Wire contacts in a wafer probe head slide through a front guide and stand 0.7 mm beyond it. The front guide alone lets them tilt. This second plate, behind it, must hold them upright.

- Wires of 0.053 mm, 352 of them, in four square borders centred at (±3.3, ±3.3): 22 per side, 0.25 mm pitch, opposite rows 6 mm apart. They arrive from below, up to 0.1 mm off line.
- The front guide's 0.08 mm holes end 0.95 mm above this plate's lower face. No tip may wander more than 0.04 mm.
- It lies on a metal body with a 22 mm square opening, under the front guide; 0.3 mm thick at most, radius 20 mm, with the body's four recesses and index groove.
- Wire friction may load it with up to 8 N.
- Passing through: 2.5 mm dowels at radius 16.2 on the axes, which must keep it centred as it warms to 180 °C; M2 screws at radius 16.8, 14.5° and every 90°; M1.6 screw heads, 3.0 mm across, at radius 17.4, 30° and every 90°.
- 300 a year.

Tilt is play over guided length. With 0.08 mm holes here too, a wire has 0.027 mm of play, held over 0.88 mm from the straight part of this plate's holes to the front face. At the tip that gives 0.0135 + 0.7 × 0.027/0.88 = 0.035 mm, inside the limit.

The plate is silicon nitride, which insulates the wires and is strong when thin. At 0.25 mm, a load of 8 N on the middle 13 mm of the opening, where the wires pass, bends it to about 0.6 × 8/0.25² = 77 MPa before the holes are counted, a small part of its strength.

It is diamond-ground from a fired blank, lapped, and drilled. Cones 0.22 mm wide on the lower side catch points that arrive 0.1 mm off. Radial slots of 2.53 by 3.2 mm let the plate grow about its centre on the dowels. Screws pass through 2.2 mm holes, and the cap heads through 3.2 mm ones.

CAD program (FreeCAD, mm):

```python
"""Backing. The second guide of the tips: held upright over two plates, they slide without cocking."""

import math

import FreeCAD as App
import Part
from FreeCAD import Vector

RIM_R, FLAT, FAR_FLAT, CLEAR = 20, 15.7, 19.5, 21
SCALLOP = [(-CLEAR, -FLAT, 0), (-7.4, -FLAT, 1), (-5.6, -14.4, 2)]
NEAR_LOBE = [(-2.7, -17.3, 1.6), (-2.7, -CLEAR, 0), (FLAT, -CLEAR, 0)]
RIGHT_LOBE = [(FLAT, -4, 1.6), (17.6, -3.2, 2), (CLEAR, 0.2, 0)]
FAR_LOBE = [(CLEAR, FLAT, 0), (4.3, FLAT, 1.6), (0.5, FAR_FLAT, 2)]
LEFT_LOBE = [(-FLAT, FAR_FLAT, 0), *[(-x, -y, r) for x, y, r in RIGHT_LOBE]]
NEAR_LOBE_R, FLAT_BLEND_R = 1.5, 2
INDEX_R, INDEX_DEPTH, INDEX_ANGLE = 2.4, 0.5, 129.5  # groove that shows which way round the head goes
BACKING_T = GUIDE_WEB = 0.25  # the beams, or wires, pass through the full thickness
SCREW_R, SCREW_ANGLE = 16.8, 14.5
SCREW_CLEAR = 2.2
DOWEL_R = 16.2
DOWEL_D = 2.5
SLOT_W, SLOT_L = DOWEL_D + 0.03, 3.2  # radial slots: the plates grow with heat about the middle of the array
MOUNT_R, MOUNT_ANGLE = 17.4, 30
MOUNT_SEAT_D = 3.2
CHIP, CHIP_PITCH = 6, 6.6
ROW_COUNT, BEAM_PITCH = 22, 0.25
GUIDE_HOLE_D, LEAD_IN_D = 0.08, 0.22
UP = Vector(0, 0, 1)


def polar(r, angle):
    return r * math.cos(math.radians(angle)), r * math.sin(math.radians(angle))


def four(r, angle):
    return [polar(r, angle + 90 * k) for k in range(4)]


SCREWS = four(SCREW_R, SCREW_ANGLE)
MOUNTS = four(MOUNT_R, MOUNT_ANGLE)
ROW = [(k - (ROW_COUNT - 1) / 2) * BEAM_PITCH for k in range(ROW_COUNT)]
BORDER = [p for s in ROW for edge in (-CHIP / 2, CHIP / 2) for p in ((s, edge), (edge, s))]
BEAMS = [(x + i * CHIP_PITCH / 2, y + j * CHIP_PITCH / 2) for i in (-1, 1) for j in (-1, 1) for x, y in BORDER]


def fillet_corners(shape, points, r):
    """Round the upright edges that stand at the points."""
    middles = [Vector(x, y, BACKING_T / 2) for x, y in points]
    edges = [e for e in shape.Edges if any(e.CenterOfMass.distanceToPoint(m) < 1e-3 for m in middles)]
    return shape.makeFillet(r, edges)


def rounded(corners):
    points = [Vector(x, y, 0) for x, y, _ in corners]
    shape = Part.Face(Part.makePolygon(points + points[:1])).extrude(UP * BACKING_T)
    for x, y, r in corners:
        if r:
            shape = fillet_corners(shape, [(x, y)], r)
    return shape


def disc_within(corners):
    # turned so that the seam of the rim falls in the scallop
    disc = Part.makeCylinder(RIM_R, BACKING_T).rotated(Vector(0, 0, 0), UP, 240)
    shape = disc.common(rounded(corners))
    flat_ends = four(RIM_R, -math.degrees(math.acos(FLAT / RIM_R)))
    shape = fillet_corners(shape, flat_ends, FLAT_BLEND_R)
    x, y = polar(RIM_R + INDEX_R - INDEX_DEPTH, INDEX_ANGLE)
    return shape.cut(Part.makeCylinder(INDEX_R, BACKING_T, Vector(x, y, 0)))


def outline():
    shape = disc_within(SCALLOP + NEAR_LOBE + RIGHT_LOBE + FAR_LOBE + LEFT_LOBE)
    x = NEAR_LOBE[0][0]
    return fillet_corners(shape, [(x, -math.sqrt(RIM_R**2 - x**2))], NEAR_LOBE_R)


def dowel_slot():
    half_l, half_w = (SLOT_L - SLOT_W) / 2, SLOT_W / 2
    a = Vector(DOWEL_R - half_l, -half_w, 0)
    b = Vector(DOWEL_R + half_l, -half_w, 0)
    c = Vector(DOWEL_R + half_l, half_w, 0)
    d = Vector(DOWEL_R - half_l, half_w, 0)
    sides = [
        Part.LineSegment(a, b),
        Part.Arc(b, Vector(DOWEL_R + SLOT_L / 2, 0, 0), c),
        Part.LineSegment(c, d),
        Part.Arc(d, Vector(DOWEL_R - SLOT_L / 2, 0, 0), a),
    ]
    return Part.Face(Part.Wire([s.toShape() for s in sides])).extrude(UP * BACKING_T)


def fixing_holes(mount_d):
    """What is cut out for the dowels and screws."""
    slot = dowel_slot()
    holes = [slot.rotated(Vector(0, 0, 0), UP, 90 * k) for k in range(4)]
    holes += [Part.makeCylinder(SCREW_CLEAR / 2, BACKING_T, Vector(x, y, 0)) for x, y in SCREWS]
    holes += [Part.makeCylinder(mount_d / 2, BACKING_T, Vector(x, y, 0)) for x, y in MOUNTS]
    return holes


def beam_holes(z):
    """What is drilled out of a plate whose lower side lies at z: each hole has a lead-in for the point."""
    lead_in = (LEAD_IN_D - GUIDE_HOLE_D) / 2
    hole = Part.makeCone(LEAD_IN_D / 2, GUIDE_HOLE_D / 2, lead_in)
    hole = hole.fuse(Part.makeCylinder(GUIDE_HOLE_D / 2, GUIDE_WEB - lead_in, Vector(0, 0, lead_in)))
    return [hole.translated(Vector(x, y, z)) for x, y in BEAMS]


drilled = True

plate = outline().cut(fixing_holes(MOUNT_SEAT_D))
if drilled:
    plate = plate.cut(beam_holes(0))

result = plate
Part.show(result)
```
